A light roof shelters the instruments on a towed field platform. It stands on four aluminium posts, 40 mm square, which carry a horizontal frame of the same tube and are tied to the chassis up to 595 mm below that frame's underside. The part asked for keeps the right angle between a post and a roof rail, so that the roof doesn't sway when the unsprung platform crosses ruts. Allow 0.25 kN sideways at the top of each post. Every post has one towards each of its two rails, which makes eight a year.

A short diagonal turns each corner into a stiff triangle. Even if the corner itself were a free hinge, 0.25 kN over about 615 mm of post would load the diagonal with only 0.7 kN. On 297 mm² that is 2 MPa, so strength doesn't set its size.

What counts is the joint. I take 40 mm square tube in 6063-T6, as wide as post and rail, so that its side walls land on theirs and not in the middle of a thin face. The wall can be 2 mm, which saves weight high up.

The brace meets post and rail 265 mm from the corner. That supports a good part of the free post. Its length on the axis is 375 mm. Both ends are sawn at 45 degrees, in opposite directions, so the piece is symmetrical but for its vent, and all eight are alike. It is welded all round and painted with the roof.

Post and rail close both its ends. Without a vent, the air trapped inside, heated by the welding, would blow through the last of the seam. So it has a 4 mm vent hole in the middle of its long side's width, 15 mm from one tip, which is clear of the seam. That end goes on the post, so that the hole lies low and drains the tube too, down to about 1 ml; at 30 mm from the tip, 6 ml would stay. All eight stay alike.

The model, in build123d:

```python
"""Knee brace."""

from functools import cache
from math import cos, hypot, radians, sin
from build123d import *

ROOF = (40, 40, 2, 3)
KNEE = 265
VENT_D, VENT_AT = 4, 15  # the hole, and how far it lies from the long side's tip at the post
CUT = Mode.SUBTRACT


def tube(section, length, start=0, end=0):
    """Box section along z; the end cuts pass through the axis at 0 and length, mitred about y."""
    w, h, wall, r = section
    with BuildSketch(Plane.XY.offset(-w if start else 0)) as sketch:
        RectangleRounded(w, h, r)
        if r > wall:
            RectangleRounded(w - 2 * wall, h - 2 * wall, r - wall, mode=CUT)
        else:
            Rectangle(w - 2 * wall, h - 2 * wall, mode=CUT)
    extrude(sketch.sketch, amount=length + w * bool(start) + w * bool(end))
    for z, mitre, keep in ((0, start, Keep.TOP), (length, end, Keep.BOTTOM)):
        if mitre:
            split(bisect_by=Plane(origin=(0, 0, z), z_dir=(-sin(radians(mitre)), 0, cos(radians(mitre)))), keep=keep)


@cache
def make_knee_brace():
    with BuildPart() as p:
        tube(ROOF, hypot(KNEE, KNEE), -45, 45)
        # Vent for the welding, and drain; through the long side's wall only
        with Locations(Plane(origin=(ROOF[0] / 2, 0, VENT_AT - ROOF[0] / 2), z_dir=(1, 0, 0))):
            Cylinder(VENT_D / 2, 3 * ROOF[2], mode=CUT)
    return p.part


result = make_knee_brace()
```
